Design the shaft that carries an encoder's glass disc and couples it to a servo motor without play. Lengths run rearward from the end face of the motor shaft's tail.

- Tail: 8.98 mm diameter, 16 mm long, M3 thread in its end. A 2 mm cross pin at -11.5 mm stands out on one side, to 5.8 mm radius.
- Two bearings with 12 mm bore: one from -8.5 to -3.5 mm, the other from -2 to +3 mm. A spring pushes their outer rings apart; a 12 x 1 circlip holds the front one. The rear one's outer ring rests on a fixed lip of the housing, 18.6 mm in bore, from +3 to +4.3 mm; the shaft turns inside it.
- Disc: 10 mm bore, 1 mm thick, front face at +4.7 mm. It is centred optically, then bonded.
- A circuit board with a 9 mm hole lies from +12.5 to +14.1 mm.
- The encoder is removed from behind, and the fitter must see its angular position.
- 5000 rpm; 30,000 a year.

A separate coupling would add wind-up between motor and disc, so this shaft is a sleeve that clamps straight on to the tail. It is turned from 303 stainless bar. Bore, journal and shoulder come from one chucking, so they run true to each other.

- The 9 mm bore is 13.5 mm deep, and its floor seats on the tail's end. An M3 screw through the 3.4 mm hole draws it tight.
- A slot 2.05 mm wide with a flared mouth finds the pin. It is cut through one wall only, so the sleeve fits one way. It ends 0.2 mm past the pin, so the tail's end takes the clamping force.
- The 12 mm journal ends at a 14.4 mm shoulder, which stops the rear bearing.
- A 17 mm seat carries the disc. The 9.8 mm spigot leaves 0.2 mm of play for centring.
- The 8 mm neck passes the board. A flat on it shows where the hidden slot lies.

The model, in FreeCAD:

```python
"""Encoder shaft. A screw draws it against the end of the motor's shaft. z = 0 is its mouth, 13.5 mm ahead of the tail's end.
Names with _Z are depths behind the motor's flange face, where the tail ends at 123; the flat on its neck shows where the slot lies."""

import FreeCAD as App
import Part
from FreeCAD import Vector

LEAD_IN = 0.4
CLEARANCE = {2: 2.4, 2.5: 2.9, 3: 3.4, 4: 4.5}
ENCODER_BEARING = (12, 21, 5, 14.9, 15.3)
ENCODER_CIRCLIP = (11.5, 1, 1.4, 1.6)
GROOVE_PLAY = 0.1
TAIL_D = 9
TAIL_Z = 123
PIN = (2, 10)
DECK_Z = 127
HOUSING_LIP = (18.6, 1)
BEARING_SPACE = 1.5
LIP_Z = DECK_Z - HOUSING_LIP[1]
ENCODER_BEARING_ZS = (LIP_Z - ENCODER_BEARING[2], LIP_Z - 2 * ENCODER_BEARING[2] - BEARING_SPACE)
SPINDLE_Z, SPINDLE_END_Z, SPINDLE_NECK_D, SPINDLE_FLAT, SHOULDER = 109.5, 137.5, 8, (3, 3), (14.4, 0.5)
SLOT_W, SLOT_L, SLOT_FLARE = PIN[0] + 0.05, 3.2, 0.8
DISC_BORE = 10
DISC_SEAT_D = 17
DISC_GAP = 0.2
DISC_PLAY, DISC_SPIGOT = 0.2, 2  # the play lets the disc be centred on its tracks
MASK_T = 0.5
DISC_Z = DECK_Z + MASK_T + DISC_GAP


def half_section(points):
    """A face to revolve about z, from (radius, z) corners."""
    corners = [Vector(r, 0, z) for r, z in points]
    return Part.Face(Part.makePolygon(corners + corners[:1]))


def rims(part, z, radius):
    """The round edges at a level whose radius is within half a millimetre of the one given."""
    return [e for e in part.Edges if isinstance(e.Curve, Part.Circle)
            and abs(e.Curve.Radius - radius) < 0.5 and abs(e.Curve.Center.z - z) < 0.001]


def spindle_steps():
    """Diameter and end of each step of the encoder's shaft, from its mouth: journal, shoulder, the disc's seat and spigot, and neck."""
    steps = [(ENCODER_BEARING[0], LIP_Z), (SHOULDER[0], LIP_Z + SHOULDER[1]), (DISC_SEAT_D, DISC_Z), (DISC_BORE - DISC_PLAY, DISC_Z + DISC_SPIGOT), (SPINDLE_NECK_D, SPINDLE_END_Z)]
    return [(d, z - SPINDLE_Z) for d, z in steps]


def slot_corners():
    """Half of the flared slot that takes the pin: across, and along from the mouth."""
    return [(SLOT_W / 2 + SLOT_FLARE + 1, -1), (SLOT_W / 2, SLOT_FLARE), (SLOT_W / 2, SLOT_L - SLOT_W / 2)]


steps, bore, floor = spindle_steps(), TAIL_D / 2, TAIL_Z - SPINDLE_Z
starts, end = [0] + [z for _, z in steps[:-1]], steps[-1][1]
corners = [point for (d, z), start in zip(steps, starts) for point in ((d / 2, start), (d / 2, z))]
section = half_section([(CLEARANCE[3] / 2, floor), (bore, floor), (bore, 0), *corners, (CLEARANCE[3] / 2, end)])
part = section.revolve(Vector(0, 0, 0), Vector(0, 0, 1), 360)
for d, z in ((TAIL_D, 0), (steps[0][0], 0), *steps[3:]):
    part = part.makeChamfer(LEAD_IN, rims(part, z, d / 2))

groove_w = ENCODER_CIRCLIP[1] + GROOVE_PLAY
groove_base = Vector(0, 0, ENCODER_BEARING_ZS[1] - SPINDLE_Z - groove_w)
groove = Part.makeCylinder(DISC_SEAT_D / 2, groove_w, groove_base).cut(
    Part.makeCylinder(ENCODER_CIRCLIP[0] / 2, groove_w, groove_base))
part = part.cut(groove)

right = [Vector(0, y, z) for y, z in slot_corners()]
left = [Vector(0, -y, z) for y, z in reversed(slot_corners())]
sides = Part.makePolygon(left + right)
round_end = Part.Arc(right[-1], Vector(0, 0, SLOT_L), left[0]).toShape()
slot = Part.Face(Part.Wire(sides.Edges + [round_end])).extrude(Vector(TAIL_D, 0, 0))
part = part.cut(slot)

flat = Part.makeBox(SPINDLE_NECK_D, SPINDLE_NECK_D, SPINDLE_FLAT[1],
                    Vector(SPINDLE_FLAT[0], -SPINDLE_NECK_D / 2, end - SPINDLE_FLAT[1]))
part = part.cut(flat)

result = part
Part.show(result)
```
